Under the rear left arm of a small quadcopter, one piece closes the wire channel and stands the arm on the ground. Origin on the arm's hinge axis at its underside; x toward the motor, z up.
- Ground at z −15.5.
- Channel between walls: y −7.1 to 4.0 at x 12, −7.0 to 4.0 at x 20, −5.9 to 4.0 at x 24.5, −4.6 to 4.3 at x 69. It opens into a round pod at x 88, inside radius 10.5, with its roof at z 16.2 at the lowest. The motor's screw heads hang down to z 14.8, within 8 mm of the pod's axis.
- A stop on the hull passes under the arm's root as the arm folds. It reaches 9 mm from the hinge axis and up to z 2.7.
- The arm's underside is level to x 71, then rises to z 7 at x 90.5.
- Two arm bosses, 3.2 mm across, end at z 2.4, at (14, −1.3) and (60, 0.2).
- A lamp at (36, 0) needs an opening of 8.6 × 3.2.
- House a strip antenna, 3.4 × 0.8 × 24, upright and clear of metal; its cable runs up into the pod.
- Landing: the whole aircraft, 4.5 N, on this foot, from below or from the side.
- 0 to 40 °C. 30,000 a year.

The antenna wants to stand upright away from metal, and the arm wants a leg, so the leg is hollow and houses it. PC-ABS lets radio waves through and is tough enough for landings. Injection moulding makes plate and leg in one.

The plate is 1.1 mm thick, has 0.15 mm of play to the channel walls, and follows the rising underside. Two cups meet the arm's bosses and sink the screw heads.

The leg runs from z 7 to the ground, 22.5 mm, and tapers to 5.2 mm wide at the foot. Its cavity opens upward, so the core draws straight out and the antenna drops in from above. The cavity is 3.8 mm wide at its floor, for the 3.4 mm strip. The strip stands on that floor, at z −14.3, and is longer than the cavity: its top, at z 9.7, stands 1.6 mm out of the plate into the pod, 5 mm below the motor's screw heads.

A sideways landing puts 4.5 × 22.5 = 101 N mm on the leg's root, far from the nearest screw. Two curved wings, up to z 14, plug into the pod and take that moment.

The part in CadQuery (millimetres):

```python
"""Leg cover left."""

import math
import cadquery as cq

WALL = 1.2
RIB = 1.0
FINE_DRAFT = 0.6
PLAY = 0.15  # between mouldings that nest
SMALL_SCREW = dict(d=1.4, length=4, head=2.7, high=1.15, pilot=1.15, clear=1.7, well=3.1, boss=3.2)
ARM_Z = 15.5
ARM_LENGTH = 88
ARM_ROWS = [  # along the arm: inner side, outer side
    (0, -8.6, 5.5), (12, -8.6, 5.5), (20, -8.5, 5.5), (24.5, -7.4, 5.5), (69, -6.1, 5.8), (74.5, -5.9, 5.9), (81, -5.9, 5.9)]
ARM_WALL = 1.5
POD_R = 11.7
REAR_POD_Z = 7
UNDERSIDE = [(-30, 0), (71, 0), (76.5, 0.9), (87.5, 6.2), (90.5, REAR_POD_Z), (120, REAR_POD_Z)]
LEG_ROWS = [(REAR_POD_Z, 3, 11.65, 7.1), (6.6, 3.7, 11.64, 6.3), (5.9, 4.15, 11.62, 5.8), (4.8, 4.35, 11.6, 5.5), (0.6 - ARM_Z, 5.7, 11.1, 3.05), (-ARM_Z, 6.1, 10.7, 2.6)]  # height, near face, radius of the far face, half width
LEG_ROOM = [(REAR_POD_Z + 2, 5.3, 9.4, 4.7), (WALL - ARM_Z, 6.8, 9.1, 1.9)]
COVER_T, COVER_FROM, COVER_SEAT = 1.1, 9.4, 2.4
COVER_SCREWS = [(14, -1.3), (60, 0.2)]
LEG_WINGS = (8.9, 36, 115, 14)
LAMP_AT = (36, 0)
LAMP_WINDOW = (8.6, 3.2)


def polar(r, angle):
    return r * math.cos(math.radians(angle)), r * math.sin(math.radians(angle))


def lean(height, angle):
    return height * math.tan(math.radians(angle))


def post(at, d, start, end, taper=0):
    """A round boss or hole of diameter d at start, narrowing toward end."""
    high = abs(end - start)
    base = cq.Vector(*at, start), cq.Vector(0, 0, end - start)
    if taper:
        return cq.Solid.makeCone(d / 2, d / 2 - lean(high, taper), high, *base)
    return cq.Solid.makeCylinder(d / 2, high, *base)


def under(lift=0.0, floor=-30):
    """All that lies under the arm's underside, lifted by so much."""
    line = [(x, z + lift) for x, z in UNDERSIDE]
    points = [*line, (line[-1][0], floor), (line[0][0], floor)]
    return cq.Workplane("XZ").polyline(points).close().extrude(30, both=True)


def leg(rows):
    sections = []
    for z, near, r, half in rows:
        x = math.sqrt(r * r - half * half)
        sections.append(
            cq.Workplane("XY", origin=(ARM_LENGTH, 0, z))
            .moveTo(near, -half)
            .lineTo(x, -half)
            .threePointArc((r, 0), (x, half))
            .lineTo(near, half)
            .close()
            .val()
        )
    return cq.Workplane(obj=cq.Solid.makeLoft(sections, True))


gap = ARM_WALL + PLAY
rows = [(max(x, COVER_FROM), y0 + gap, y1 - gap) for x, y0, y1 in ARM_ROWS]
pod = (
    cq.Workplane("XY", origin=(ARM_LENGTH, 0, 0))
    .circle(POD_R - WALL - PLAY - 0.05)
    .extrude(REAR_POD_Z + 2)
)
cover = (
    cq.Workplane("XY")
    .polyline([*[(x, y0) for x, y0, _ in rows], *[(x, y1) for x, _, y1 in reversed(rows)]])
    .close()
    .extrude(REAR_POD_Z + 2)
    .union(pod)
    .intersect(under(COVER_T))
)

# two wings plug into the pod and take a sideways knock on the leg
inner, first, last, top = LEG_WINGS
outer, middle = POD_R - WALL - PLAY - 0.1, (first + last) / 2
wings = (
    cq.Workplane("XY", origin=(ARM_LENGTH, 0, 3))
    .moveTo(*polar(inner, first))
    .lineTo(*polar(outer, first))
    .threePointArc(polar(outer, middle), polar(outer, last))
    .lineTo(*polar(inner, last))
    .threePointArc(polar(inner, middle), polar(inner, first))
    .close()
    .extrude(top - 3, taper=FINE_DRAFT)
    .mirror("XZ", union=True)
)
cover = cover.union(wings).cut(under())

cover = cover.union(leg(LEG_ROWS)).cut(leg(LEG_ROOM))

# cups in which the screws' heads sink
seat = COVER_SEAT - COVER_T
for at in COVER_SCREWS:
    cover = (
        cover.union(post(at, SMALL_SCREW["well"] + 2 * RIB, seat + COVER_T, 0.3, -FINE_DRAFT))
        .cut(post(at, SMALL_SCREW["well"], seat, -3, -FINE_DRAFT))
        .cut(post(at, SMALL_SCREW["clear"], seat - 1, seat + COVER_T + 1))
    )

lamp_window = cq.Workplane("XY").center(*LAMP_AT).slot2D(*LAMP_WINDOW).extrude(COVER_T)
result = cover.cut(lamp_window)
```
